This wall of a tracked machine's hull carries the right track's running gear and is also the inner wall of an oil tank on its outer side. From mid-length and floor level, it meets end plates at x ±607 and a deck at z 543; the belly rises from z 75 at x ±540 to z 190 at the ends. The tank's floor meets its outer side from z 320 to 326. It takes a 96 mm motor body at x 480, z 139, with four M10 screws on a 96 mm square and 500 N m of torque; 32 mm axle spigots at x ±160, z 125; and an idler at x -480, z 153, held by two M16 screws 64 mm apart vertically, which must slide 45 mm forward and 15 mm back. Tank fittings are a 64 mm strainer at (130, 392) with M8 screws 94 mm apart, M20 x 1.5 at (100, 460) and (50, 460), and M14 x 1.5 at x 300, 255 and -140, z 445. 100 are needed a year.

One plate has to hold the running gear in line and keep oil in, so I cut it from 10 mm S355 by laser, with every hole placed in the same cut. Threads are cut after the chassis is welded.

The motor's torque puts 500 / (4 x 0.068) = 1.8 kN on each M10 screw. Ten millimetres give those screws one diameter of thread, so no nuts are needed.

The motor hole is 96.5 mm and the axle holes are 32.5 mm, half a millimetre over what enters them. The idler gets two slots, 77.5 x 17.5 mm, which is the M16 clearance plus 60 mm of travel. The strainer passes a 66 mm hole between its two M8 threads.

The lower corners are cut off along the belly's slope, so the wall ends flush with the folded belly plates beside it. All tank holes lie above the tank's floor, and the slots and axle holes lie below it, outside the oil.

CAD program (build123d, mm):

```python
"""Right hull. The inner wall of the oil tank, which fills the right sponson.
Drawn flat: x is forward from mid-length, y is the height above the floor, and z runs through the wall towards the tank."""

import math
from collections import namedtuple
from build123d import *

CLEAR = {3: 3.4, 4: 4.5, 5: 5.5, 6: 6.6, 8: 9, 10: 11, 12: 13.5, 16: 17.5}  # clearance holes, ISO 273
PLUG_D = 20
BELT_T = 11
TREAD_H = 12
END_WHEEL_X = 480
ROAD_WHEEL_X = 160
DRIVE_R = 116
TYRE_R = 102
DRIVE_Z, ROAD_Z = BELT_T + TREAD_H + DRIVE_R, BELT_T + TREAD_H + TYRE_R
IDLER_Z = DRIVE_Z + DRIVE_R - TYRE_R
AXLE_SPIGOT = 32
IDLER_BOLTS = 64
IDLER_SLACKEN = 45
IDLER_TIGHTEN = 15
TRACK_MOTOR_D = 96
TRACK_BOLTS = 96
END_X = 615
END_T = 8
DECK_Z = 555
DECK_T = 12
HULL_T = 10
BELLY_Z = 75
BELLY_X = 540
END_Z = 190
INNER_X = END_X - END_T
UNDER_DECK = DECK_Z - DECK_T
FILTER_BOLTS = 94
SUCTION_AT = (130, 392)
STRAINER = (64, 120)
SENSOR_AT = (100, 460)
LEAK_AT = (50, 460)
CASE_DRAINS_X, CASE_DRAINS_Z = (300, 255, -140), 445  # the right track's, the left track's and the slew motor's enter the tank under its lowest oil level
ARM_HOSE = 16
BREAKER_HOSE = 21
LEG_HOSE = 12
TRACK_HOSE = 14
End = namedtuple("End", "thread flats length")
HOSE_END = {LEG_HOSE: End(14, 19, 38), TRACK_HOSE: End(16, 22, 42), ARM_HOSE: End(16, 22, 46), BREAKER_HOSE: End(20, 27, 52)}  # threads of pitch 1.5


def polar(r, angle, about=(0, 0)):
    return about[0] + r * math.cos(math.radians(angle)), about[1] + r * math.sin(math.radians(angle))


def heading(a, b):
    return math.degrees(math.atan2(b[1] - a[1], b[0] - a[0]))


def span(a, b):
    return math.dist(a[:2], b[:2])


def grid(dx, dy, about=(0, 0)):
    return [(about[0] + i * dx / 2, about[1] + j * dy / 2) for i in (-1, 1) for j in (-1, 1)]


def turn_at(a, b, c):
    """The angle by which the way a, b, c turns left at b."""
    return (heading(b, c) - heading(a, b) + 180) % 360 - 180


def face_of(runs):
    """A face from corners, each (point,) or an arc (start, middle, end), with straight sides between them."""
    edges = []
    for run, after in zip(runs, runs[1:] + runs[:1]):
        if len(run) == 3:
            edges.append(Edge.make_three_point_arc(*run))
        if span(run[-1], after[0]) > 1e-6:
            edges.append(Edge.make_line(run[-1], after[0]))
    face = Face(Wire(edges))
    return face if face.normal_at().Z > 0 else -face


def rounded(*corners):
    """A polygon through corners (x, y) or (x, y, radius)."""
    runs = []
    for k, p in enumerate(corners):
        before, after, r = corners[k - 1], corners[(k + 1) % len(corners)], p[2] if len(p) > 2 else 0
        turn, way = turn_at(before, p, after), heading(before, p)
        side, back = math.copysign(90, turn), r * math.tan(math.radians(abs(turn) / 2))
        centre = polar(r, way + side, polar(-back, way, p))
        runs.append([polar(r, way - side + turn * f, centre) for f in (0, 0.5, 1)] if r else [p[:2]])
    return face_of(runs)


def plate(outline, t, holes=None, windows=()):
    """A flat piece on z = 0: holes is {diameter: centres}, windows are faces."""
    with BuildPart() as part:
        with BuildSketch():
            add(outline)
            for window in windows:
                add(window, mode=Mode.SUBTRACT)
            for d, centres in (holes or {}).items():
                with Locations(*[c[:2] for c in centres]):
                    Circle(d / 2, mode=Mode.SUBTRACT)
        extrude(amount=t)
    return part.part


def oblong(length, width, r=0, about=(0, 0)):
    low_left, high_left, low_right, high_right = grid(length, width, about)
    return rounded(*[(*p, r) for p in (low_left, low_right, high_right, high_left)])


AXLES = ((-END_WHEEL_X, IDLER_Z), (-ROAD_WHEEL_X, ROAD_Z), (ROAD_WHEEL_X, ROAD_Z))
IDLER_HOLES = [(0, j * IDLER_BOLTS / 2) for j in (-1, 1)]
FILTER_HOLES = [(i * FILTER_BOLTS / 2, 0) for i in (-1, 1)]
CASE_DRAIN_HOLES = [(x, CASE_DRAINS_Z) for x in CASE_DRAINS_X]
holes = {STRAINER[0] + 2: [SUCTION_AT], 8: [(SUCTION_AT[0] + x, SUCTION_AT[1]) for x, _ in FILTER_HOLES], PLUG_D: [SENSOR_AT, LEAK_AT],
                      HOSE_END[LEG_HOSE].thread: CASE_DRAIN_HOLES}
windows = []

half = [(BELLY_X, BELLY_Z), (INNER_X, END_Z), (INNER_X, UNDER_DECK)]
slots = [oblong(CLEAR[16] + IDLER_SLACKEN + IDLER_TIGHTEN, CLEAR[16], CLEAR[16] / 2, ((IDLER_SLACKEN - IDLER_TIGHTEN) / 2 - END_WHEEL_X, IDLER_Z + z)) for _, z in IDLER_HOLES]
drive = (END_WHEEL_X, DRIVE_Z)

result = plate(rounded(*half, *[(-x, z) for x, z in half[::-1]]), HULL_T, windows=slots + windows,
             holes={AXLE_SPIGOT + 0.5: AXLES[1:], TRACK_MOTOR_D + 0.5: [drive], 10: grid(TRACK_BOLTS, TRACK_BOLTS, drive), **holes})
```
